The rotating outside of a drone motor is a ring that carries the magnets and closes their magnetic circuit.

- Magnets: 42 poles, glued inside, with an outer diameter of 144.9 mm and 26.5 mm long. Mean flux density in the air gap is about 0.8 T. They weigh 0.24 kg together.
- An aluminium cap closes the top. Its spigot, 145.08 mm in diameter and 4 mm long, presses into the ring, and its rim is 152 mm across. The magnets end 4.5 mm below the joint. The rim has 16 vents, each 21 mm wide and starting 2 mm above the joint, evenly spaced from the x axis.
- Peak torque of 29 N m must still pass into the cap at −20 °C, when the spigot has almost lost its grip.
- Speed: up to 2,460 rpm.
- Below the magnets, at most 2 mm more length: a fixed plastic cover lies 4 mm below them, and the ring must run 2 mm clear of it.
- Exposed to spray and washing. 600 a year.

The ring has to conduct flux, which rules out aluminium and most stainless steels. Mild steel S235 does it cheaply.

With 42 poles on a 145 mm bore, each pole is 10.8 mm wide, and half its flux turns through the wall. A 3.5 mm wall then sees 0.8 × 5.4 / 3.5 = 1.2 T, below saturation. It also brings the outside flush with the cap at 152 mm. Spinning is no issue: the magnets pull the wall with under 2 MPa.

The ring is turned, 33 mm long, with small bevels where the cap's spigot enters. Two 1.5 mm holes in the top face, 5.5 mm deep and midway in the wall, take spring pins. They stand 11.25° from the x axis, so that the pins enter the cap between two vents. At peak torque each pin carries 29 / 0.0743 / 2 = 195 N, even if frost loosens the press fit. Paint protects the steel, with the fits masked.

The model, in CadQuery:

```python
"""Rotor yoke. The z axis is the motor's axis, pointing up; the joint with the cap is at z = 91."""

import cadquery as cq

BELL_D = 152
YOKE_BORE = 145
BELL_LOW = 58
BELL_SEAM = 91
VENTS = 16
YOKE_PIN_D = 1.5
YOKE_PIN_SUNK = 5


def rotor_yoke_blank():
    return (
        cq.Workplane("XY", origin=(0, 0, BELL_LOW))
        .circle(BELL_D / 2)
        .circle(YOKE_BORE / 2)
        .extrude(BELL_SEAM - BELL_LOW)
        .faces(">Z")
        .edges()
        .chamfer(0.4)
    )


def make_rotor_yoke():
    pins = (
        cq.Workplane("XY", origin=(0, 0, BELL_SEAM))
        .polarArray((BELL_D + YOKE_BORE) / 4, 180 / VENTS, 360, 2)
        .circle(YOKE_PIN_D / 2)
        .extrude(-(YOKE_PIN_SUNK + 0.5))
    )
    return rotor_yoke_blank().cut(pins)


result = make_rotor_yoke()
```
